Design the rear cross wall of the overhead carriage's welded steel frame. Datum: the lift column's axis, with z = 0 at the bridge's underside.

- The wall's front face stands at y = 224; deck and floor both end at y = 230.
- Deck underside at z = -5. Floor top at z = -254, 400 mm wide.
- Side plates: inner faces at x = +-233, reaching down to z = -144.
- Two spring tubes, 120 mm outside, pass through at x = +-168, z = -105, and are fixed to the wall.
- Behind each tube a cap is held by four M8 screws from the rear, on a 136 mm circle at 45 degrees. If a rope breaks, the cap catches a spring that starts with up to 2420 N and, after a run of up to 260 mm, still pushes 1210 N at the cap.

The frame hangs from the ceiling, so spare mass is unwelcome. Dry indoor use; 150 a year.

The wall ties deck, floor and sides together and holds two tubes in line, so it is one flat plate: 6 mm S235, laser-cut, tapped and welded in. 6 mm fills the space up to the ends of deck and floor.

The tube holes are 120.4 mm, which leaves 0.2 mm all round for sliding the tubes in before welding. Only 4.8 mm of plate remains between each hole and the side edge, but that edge is welded to the side plate.

The cap screws go into M8 threads through the full 6 mm, so no nuts are needed on the far side. Even the spring's full push at rest would put only 2420 / 4 = 605 N on each. The catch is a blow, though: over its 260 mm the spring sets free up to (2420 + 1210) / 2 x 0.26 = 472 J. The threads yield at about 18 kN each, 72 kN in all, so cap and screws would have to give at least 472 / 72 = 6.6 mm, and nothing as drawn is made to do that. Before the frame is made, a ring that crushes by at least 21 mm at a steady 24 kN, or 6 kN a screw, must go between spring and cap. It takes up 24 x 21 = 504 J, against the 472 J and the 1.21 x 21 = 25 J that the spring adds as it pushes on. With a mean diameter of 104 mm the ring bends the cap by 12 kN x 15 mm = 180 N m across its rope slot, where only 42 mm of width is left. That would be 714 MPa in the 6 mm cap as drawn, so the cap must be 12 mm thick, which brings it to 179 MPa. The tubes must run on round the ring to the cap, with longer screws, and the carriage's cover, now only about 5 mm behind the screw heads, must be made deeper by as much as these move back.

Below z = -150 the edges slope in from 233 to 200 mm, to meet the 400 mm floor. A window of 110 x 165 mm with 20 mm corners between the tubes takes out 0.8 kg.

CAD program (CadQuery, mm):

```python
"""Rear bulkhead. Here y = 0 is its front face, which stands at y = 224 from the column's axis; x and z are the brief's."""

from math import cos, radians, sin
import cadquery as cq

BRIDGE_W = 650
PROFILE_W = 80
BEAM_X = (BRIDGE_W - PROFILE_W) / 2
PLATE_T, PLATE_FACE = 6, 46  # thickness of this wall and of the side plates; from the middle of a bridge beam to a side plate's outer face
FRAME_X = BEAM_X - PLATE_FACE - PLATE_T  # inner face of the side plates
DECK_Z = -5
FLOOR_T = 4
SHAFT_Z = -105
SPRING_X = 168
SPRING_TUBE = (120, 2, 559)
SPRING_CAP_CIRCLE = 136
BELLY = -262
BELLY_T = 3.9
FLOOR_Z = BELLY + BELLY_T


def polar(r, angle, centre=(0, 0)):
    return centre[0] + r * cos(radians(angle)), centre[1] + r * sin(radians(angle))


def circle_of(d, centre=(0, 0), turn=0):
    """Four screws on a circle."""
    return [polar(d / 2, turn + 45 + 90 * k, centre) for k in range(4)]


def about(half):
    return -half, half


SPRING_CAP_SCREWS = [p for x in about(SPRING_X) for p in circle_of(SPRING_CAP_CIRCLE, (x, SHAFT_Z))]
screw = 8

low = FLOOR_Z + FLOOR_T
window = cq.Sketch().rect(110, 215 - 50).vertices().fillet(20)

result = (
    cq.Workplane("XZ")
    .polyline([(-200, low), (200, low), (FRAME_X, -150), (FRAME_X, DECK_Z), (-FRAME_X, DECK_Z), (-FRAME_X, -150)])
    .close()
    .extrude(-PLATE_T)
    .pushPoints([(0, (-215 - 50) / 2)])
    .placeSketch(window)
    .cutBlind(-PLATE_T)
    .pushPoints([(x, SHAFT_Z) for x in about(SPRING_X)])
    .circle((SPRING_TUBE[0] + 0.4) / 2)
    .cutBlind(-PLATE_T)
    .pushPoints(SPRING_CAP_SCREWS)
    .circle(screw / 2)
    .cutBlind(-PLATE_T)
)
```
